Please design a gyro toy's head frame. It holds the motor down, centres its top and carries two eyes. 100,000 a year.

Datum: motor axis, z 0 on the deck.

- Motor: 20 mm round, 15 mm across its x flats, top at z 25, with a 10 mm boss, 2 high, to centre closely. Its 2 mm shaft runs on through the boss to z 29.2, and spins. Tags reach x -9.6 at z 23.
- Masts: 8 mm across at (±14, 0), tops at z 10.3. Keys pass through you into them: 6.2 mm heads at z 27, collars 9 long that taper 0.5° a side from 5.4 mm at the head, with a nib that needs a 2.14 mm groove, 7.3 deep, 1.95 mm off axis along y.
- Deck sockets: 2.9 mm bores, 3 deep, tops at (±44.2, ±14.4, 2.8).
- Eyes: 14.7 mm balls at (24.9, ±26.2, 23.2). Each takes a 2.6 mm stalk along y at x 26.2 and traps a 2.6 by 1.8 by 5.4 mm end, 3.9 mm from its middle.

Loads: 3 N at the boss and at each eye.

One ABS moulding does all three jobs. A stepped parting runs along the middle of every rod, so the open frame needs no slides.

The cap has 1.2 mm walls and a ring bored to 10.06 mm, which centres the motor's boss with 0.06 mm of play. The ring stops 0.2 mm above the can, so the keys pull the cap onto the masts and not onto the motor. Two hollow 8 mm bosses reach down to the masts and carry the keys' bores and grooves.

The motor's shaft spins in the ring and ends at z 29.2. It would stand 0.4 mm above the rim of an open ring that ends at z 28.8, where a child's hair can wind on. So the bore runs up to z 29.7, and a 1.2 mm roof closes it there. The roof lies 0.5 mm over the shaft, and still 0.3 mm when the motor rises the 0.2 mm to the ring.

Four 3.2 mm legs end in 2.8 mm pegs with 0.1 mm of play in the sockets. The legs are slim enough to spring into line, so the pegs can fit that closely and help centre the cap.

Eye stalks are the weak point. At the root they are 2.7 mm thick, and 3 N at 16.9 mm gives 51 / 1.93 = 26 MPa, which ABS bears with a modest margin. Each ends in a flat paddle that the eye traps.

The model, in CadQuery:

```python
"""Cage. The deck's top, z 0 in the brief, is at z = 75.2 here."""

from math import radians, tan
import cadquery as cq

WALL = 1.2
DRAFT = 1
PLAY = 0.1
LEAD_IN = 0.3
DIP_R, DIP_DEPTH = 0.9, 0.3  # the dimple in the cap's top
UPPER_Z = 74
UPPER_TOP = UPPER_Z + WALL
POST_D = 8
SOCKET_X = 44.2
SOCKET_Y = 14.4
SOCKET_H = 4
PEG_D, PEG_L = 2.8, 2.8
KEY_D = 6.2
COLLAR_D = 5.5
COLLAR_DRAFT = 0.5
TONGUE_L = 7
NIB_D = 2
NIB_Y = 1.95
MOTOR_L = 25
BELL_D = 10
MOTOR_PLAY = 0.2
BELL_PLAY = 0.06
MAST_X, MAST_FOOT, CAP_TOP, CAP_Z = 14, 85.5, 102.2, 93.2
CAP_X, CAP_Y, CAP_R, CAP_WIDEST = 12, 9.7, 11.7, 100.5
CROWN_RING_D, CROWN_RING_TOP, CAP_DIP = 13.4, 106.1, (8, 6.5)  # the ring's roof lies 0.5 over the motor's shaft
RAIL_Z, RAIL_ROD, RAIL_Y, CORNER_X, CORNER_Y = 96.6, 2.8, 15.6, 29.2, 10
LEG_ROD, KNEE_D, KNEE_Z = 3.2, 3.5, 79.2
ARCH_X, ARCH_Y, ARCH_TOP, ARCH_ROD = 12.7, 14.6, 101.8, 2.6
STALK_ROD, STALK_BEND = 2.6, 18.6
EYE_X = 24.9
EYE_Y = 26.2
EYE_Z = 98.4
STALK_X = EYE_X + STALK_ROD / 2
PADDLE_Y, PADDLE_W, PADDLE_H = 3.9, 1.8, 5.4  # from the eye's middle


def four(x, y):
    """The four places that mirror each other about both middle planes."""
    return [(x, y), (-x, y), (-x, -y), (x, -y)]


def level(z):
    return cq.Workplane("XY", origin=(0, 0, z))


def ball(centre, r):
    return cq.Workplane("XY", origin=centre).sphere(r)


def rod(start, end, d):
    """A round rod between two points."""
    start, end = cq.Vector(start), cq.Vector(end)
    way = end - start
    return cq.Workplane(cq.Plane(origin=start, normal=way)).circle(d / 2).extrude(way.Length)


def bent_rod(start, middle, end, d):
    """A round rod along the arc through three points."""
    start, middle, end = cq.Vector(start), cq.Vector(middle), cq.Vector(end)
    path = cq.Edge.makeThreePointArc(start, middle, end)
    seam = path.normal() + (start - path.arcCenter()).normalized()
    section = cq.Plane(origin=start, xDir=seam, normal=path.tangentAt(0))
    return cq.Workplane(section).circle(d / 2).sweep(path)


def boss(places, d, start, end, draft=DRAFT):
    """Round bosses or cored holes along z, d across at start and drafted toward end."""
    height = abs(end - start)
    far = d / 2 - height * tan(radians(draft))
    foot, way = cq.Vector(0, 0, 0), cq.Vector(0, 0, 1 if end > start else -1)
    if draft:
        form = cq.Solid.makeCone(d / 2, far, height, foot, way)
    else:
        form = cq.Solid.makeCylinder(d / 2, height, foot, way)
    return level(start).pushPoints(places).eachpoint(lambda place: form.moved(place), True)


def seat(places, d, mouth, floor, lead=LEAD_IN):
    """Straight holes along z, with a lead-in at the mouth."""
    bore = boss(places, d, mouth, floor, draft=0)
    return bore.add(boss(places, d + 2 * lead, mouth, mouth + (lead if floor > mouth else -lead), draft=45))


def peg(places, d, root, tip):
    """Straight pegs along z, with a chamfered tip."""
    shoulder = tip - (LEAD_IN if tip > root else -LEAD_IN)
    return boss(places, d, root, shoulder, draft=0).add(boss(places, d, shoulder, tip, draft=45))


def collar_seat(places, mouth, floor):
    """The bore for a key's collar, with the grooves that its nib clicks into when locked. Its mouth is left square for the head to bear on."""
    bore = boss(places, COLLAR_D, mouth, floor, draft=COLLAR_DRAFT)
    nibs = [(x, y + side * NIB_Y) for x, y in places for side in (1, -1)]
    return bore.add(boss(nibs, NIB_D + 1.4 * PLAY, mouth, mouth - TONGUE_L - LEAD_IN, draft=COLLAR_DRAFT))


SOCKETS = four(SOCKET_X, SOCKET_Y)
MASTS = [(MAST_X, 0), (-MAST_X, 0)]
CENTRE = [(0, 0)]


def cap_block(z, inset, height):
    """The cap's plan, raised from z and drafted."""
    plan = (
        cq.Sketch()
        .rect(2 * (CAP_X - inset), 2 * (CAP_Y - inset))
        .vertices()
        .fillet(1.6 - inset)
        .reset()
        .circle(CAP_R - inset)
        .clean()
    )
    return level(z).placeSketch(plan).extrude(height, taper=DRAFT)


def stalk(side):
    """An eye stalk's arc, from where it runs straight into the eye to the roof's corner."""
    return cq.Edge.makeTangentArc(
        cq.Vector(STALK_X, side * STALK_BEND, EYE_Z),
        cq.Vector(0, -side, 0),
        cq.Vector(CORNER_X, side * CORNER_Y, RAIL_Z),
    )


cage = cq.Workplane("XY")

# Roof frame
for side in (1, -1):
    cage = (
        cage.union(bent_rod((CORNER_X, side * CORNER_Y, RAIL_Z), (0, side * RAIL_Y, RAIL_Z), (-CORNER_X, side * CORNER_Y, RAIL_Z), RAIL_ROD))
        .union(rod((side * CORNER_X, -CORNER_Y, RAIL_Z), (side * CORNER_X, CORNER_Y, RAIL_Z), RAIL_ROD + 0.1))
        .union(bent_rod((side * ARCH_X, -ARCH_Y, RAIL_Z), (side * ARCH_X, 0, ARCH_TOP), (side * ARCH_X, ARCH_Y, RAIL_Z), ARCH_ROD))
    )

# Legs; each springs 0.1 at 0.3 N to meet its socket, so the pegs can fit closely and centre the cap
for corner, socket in zip(four(CORNER_X, CORNER_Y), SOCKETS):
    cage = (
        cage.union(ball((*corner, RAIL_Z), LEG_ROD / 2 + 0.1))
        .union(rod((*corner, RAIL_Z), (*socket, KNEE_Z), LEG_ROD))
        .union(ball((*socket, KNEE_Z), KNEE_D / 2 + 0.05))
    )
cage = cage.union(boss(SOCKETS, KNEE_D, KNEE_Z, UPPER_Z + SOCKET_H))
cage = cage.union(peg(SOCKETS, PEG_D, UPPER_Z + SOCKET_H, UPPER_Z + SOCKET_H - PEG_L))

# Eye stalks; each ends in a paddle inside its eye
for side in (1, -1):
    bend, middle, root = (stalk(side).positionAt(share) for share in (0, 0.5, 1))
    paddle = (STALK_X, side * (EYE_Y - PADDLE_Y), EYE_Z)
    cage = (
        cage.union(bent_rod(root, middle, bend, STALK_ROD + 0.1))
        .union(ball(bend.toTuple(), STALK_ROD / 2 + 0.1))
        .union(rod(bend, paddle, STALK_ROD - 0.1))
        .union(cq.Workplane("XY", origin=paddle).box(STALK_ROD, PADDLE_W, PADDLE_H))
    )

# Motor cap
skirt = cap_block(CAP_WIDEST, 0, CAP_WIDEST - CAP_Z).rotate((0, 0, CAP_WIDEST), (1, 0, CAP_WIDEST), 180)
cap = cap_block(CAP_WIDEST, 0, CAP_TOP - CAP_WIDEST).faces(">Z").edges().fillet(0.5).union(skirt)
cage = cage.union(cap).cut(cap_block(CAP_Z, WALL, CAP_TOP - WALL - CAP_Z))

# Ring that centres the motor's boss, closed over the spinning shaft; its bore is straight along the boss and drafted above
for z in (UPPER_TOP + MOTOR_L + MOTOR_PLAY, CROWN_RING_TOP):
    cage = cage.union(boss(CENTRE, CROWN_RING_D, CAP_TOP - WALL, z))
cage = (
    cage.cut(seat(CENTRE, BELL_D + BELL_PLAY, UPPER_TOP + MOTOR_L + MOTOR_PLAY, CAP_TOP, lead=0.5))
    .cut(boss(CENTRE, BELL_D + BELL_PLAY, CAP_TOP, CROWN_RING_TOP - WALL))
    .cut(ball((*CAP_DIP, CAP_TOP + DIP_R - DIP_DEPTH), DIP_R))
)

# Masts for the keys
for z in (MAST_FOOT, CAP_TOP):
    cage = cage.union(boss(MASTS, POST_D, CAP_TOP - WALL, z))
cage = cage.cut(boss(MASTS, KEY_D + 1, CAP_TOP + 2, CAP_TOP, draft=5))
cage = cage.cut(collar_seat(MASTS, CAP_TOP, MAST_FOOT))

result = cage
```
